A hand-posed toy's arm turns all round at the shoulder and also swings 40 degrees outward. Design the piece between torso and arm.

Datum: the swing pivot; x outward along the turning axis, y fore and aft, z up the arm.
- Torso: a 5.3 mm bore through a wall from x −7.5 to −6, in two halves that close round the piece. Outside it is a dish of about 4.8 mm radius.
- A 5 × 1.5 mm rubber ring lies against the wall's inner face and must be squeezed to 1.2 mm to brake the turning.
- Arm: a round seat, 4.56 mm in diameter, with its axis along y, open toward the torso through a slot 5.1 mm wide. The housing's inner wall ends at x 0 on both sides of the slot, with room behind it to y ±4.15.
- A pull of 67 N along the arm acts at the pivot. A child will also force the arm past its stop.
- Left and right arms together need 200,000 a year.

The piece turns dry in both the torso and the arm, so I choose acetal, which slides and wears well. It is moulded with the parting through its axis, and it is symmetrical, so one tool serves both arms.

A 5 mm journal runs in the bore between two flanges. The inner one, 8 mm across and about 1.2 mm thick, holds the ring at 1.2 mm. The pull bends the journal by 67 × 6 = 402 N mm, which over 12.3 mm³ gives 33 MPa, about half of acetal's yield.

The web to the 4.5 mm barrel widens by 11 degrees a side toward the torso, because the bending moment grows that way.

At its stop, the arm tries to lever the barrel out through the slot. Ears 1.6 mm long at each end of the barrel hook behind the housing's wall. Their faces are cut at 40 degrees, so they lie flat on it when the swing ends. Small cores from both sides thin the barrel and journal against sink marks.

The model, in CadQuery:

```python
"""Shoulder stud. Along X: inner flange, O-ring seat and journal, outer flange, web, and the barrel that the arm swings on, at the origin.
The barrel's ears hook behind the housing's inner wall, and lie flat on it at the end of the swing."""

import math
import cadquery as cq

DRAFT = 1
O_RING = 5
O_RING_FITTED = 1.2  # the squeezed ring, between the torso's wall and the inner flange
SHOULDER_SWING = 40
STUD_BARREL, STUD_HALF, STUD_WEB, STUD_TAPER = 2.25, 2.4, 1.1, 11
STUD_JOURNAL, STUD_FLANGE = O_RING / 2, 4
STUD_EAR = 1.6  # how far an ear stands out of each end of the barrel
DISH_RADIUS = 5
DISH_FLOOR, BEARING_END = 6, 7.5


def slope(degrees):
    return math.tan(math.radians(degrees))


def stud_web():
    """The outline of the web that tapers from the stud's flange to its barrel."""
    near = STUD_WEB
    far = near + (DISH_FLOOR - 0.5) * slope(STUD_TAPER)
    return [(0, -near), (0, near), (0.5 - DISH_FLOOR, far), (0.5 - DISH_FLOOR, -far)]


j, outer, inner, rim = STUD_JOURNAL, 0.02 - DISH_FLOOR, -BEARING_END - O_RING_FITTED, DISH_RADIUS - 0.4
stem = [
    (inner - 1.3, 0),
    (inner - 1.2, STUD_FLANGE),
    (inner - 0.05, STUD_FLANGE),
    (inner, j),
    (outer, j),
    (outer + 0.07, rim),
    (outer + 0.95, rim),
    (outer + 1.1, 0),
]
ear_end = STUD_HALF + STUD_EAR
sector = [(0, 0), (3, -3 / slope(SHOULDER_SWING)), (3, 3 / slope(SHOULDER_SWING))]

web = cq.Workplane("XZ").polyline(stud_web()).close().extrude(STUD_HALF, both=True, taper=DRAFT * 0.6)
barrel = cq.Workplane("XZ").circle(STUD_BARREL).extrude(STUD_HALF, both=True, taper=DRAFT * 0.6)
ears = (
    cq.Workplane("XZ")
    .circle(STUD_BARREL)
    .extrude(ear_end, both=True, taper=DRAFT * 0.6)
    .intersect(cq.Workplane("XZ").polyline(sector).close().extrude(ear_end, both=True, taper=DRAFT * 0.6))
)

stud = (
    cq.Workplane("XY")
    .polyline(stem)
    .close()
    .revolve(360, (0, 0, 0), (1, 0, 0))
    .union(web)
    .union(barrel)
    .union(ears)
)
for way in (1, -1):
    holes = (
        cq.Workplane("XZ", origin=(0, way * 0.7, 0))
        .pushPoints([(0, 0), (-7.2, 0)])
        .circle(0.8)
        .extrude(-way * (ear_end + 1 - 0.7), taper=-2 * DRAFT)
    )
    stud = stud.cut(holes)

result = stud
```
